Three identical contacts bring the phase currents from a cable plug into a servo motor, 0.8 A each continuously and 2.4 A at peak. Inside, each is soldered into a 1 mm hole in a circuit board that is 1 mm thick and square to the motor's axis. Take the hole's centre on the board's front face as datum. The plug's socket, which accepts a blade 1.6 mm wide along the motor's axis and 0.5 mm thick, lies along a line 6.3 mm in front of that face and points outward, square to the motor's axis and parallel to the other two; the blade must end 7.65 mm outward of the datum. Resin is later moulded round the contact up to 2.85 mm outward. The contacts stand side by side at 3.3 mm pitch. 300,000 are wanted a year, able to take solder and repeated plugging.

The board's hole runs along the motor and the plug's socket runs outward, but both lie in one plane. So the contact can be a flat L with no bend, blanked in one piece from 0.5 mm brass, which is also the blade's thickness. Tin makes it solder well and keeps the blade clean.

The blade is 1.6 mm wide with a tapered point that finds the socket. A bar 1.2 mm wide runs back to the board and narrows there to a leg of 0.7 mm. The leg's diagonal is 0.86 mm, so it enters the 1 mm hole, and it stands 0.5 mm past the board for the solder. The shoulder beside it stops on the board's face and sets the blade's height.

The leg is the smallest section, 0.7 × 0.5 = 0.35 mm². It carries 2.3 A/mm² continuously and 6.9 at peak, which is modest for brass. Corners are rounded to 0.2 mm.

The part in build123d (millimetres):

```python
"""Phase contact.

X points outward and Z to the rear, toward the board. The brief's datum, the hole's centre on the board's front face, is at X = 20.35, Y = 0, Z = 6.3.
"""

from build123d import *

POWER_Z = 47
SHEET = 0.5
LAYERS = 60
STACK_L = SHEET * LAYERS
Z_STACK = 18.4
CHEEK_H = 4.9
Z_RING = Z_STACK + STACK_L + CHEEK_H
BLADE_T = 0.5
BLADE_W = 1.6
PHASE_TIP = 28
BAR_W = 1.2
BAR_IN = 20
LEG_W = 0.7
LEG_L = 1.5
STAMP_R = 0.2
BAR_OUT = BAR_IN + BAR_W


def blade_points(end):
    """A power contact's blade as seen along Y, from its lower edge round the point."""
    low, high, point = POWER_Z - BLADE_W / 2, POWER_Z + BLADE_W / 2, 0.4
    return [(end - 2 * point, low), (end, low + point), (end, high - point), (end - 2 * point, high), (BAR_OUT, high)]


PHASE_OUTLINE = [(BAR_IN, POWER_Z - BLADE_W / 2), *blade_points(PHASE_TIP), (BAR_OUT, Z_RING), (BAR_IN + LEG_W, Z_RING), (BAR_IN + LEG_W, Z_RING + LEG_L), (BAR_IN, Z_RING + LEG_L)]

with BuildPart() as contact:
    with BuildSketch(Plane.XZ) as outline:
        Polygon(*[(x, z - POWER_Z) for x, z in PHASE_OUTLINE], align=None)
        fillet(outline.vertices(), STAMP_R)
    extrude(amount=BLADE_T / 2, both=True)

result = contact.part
```
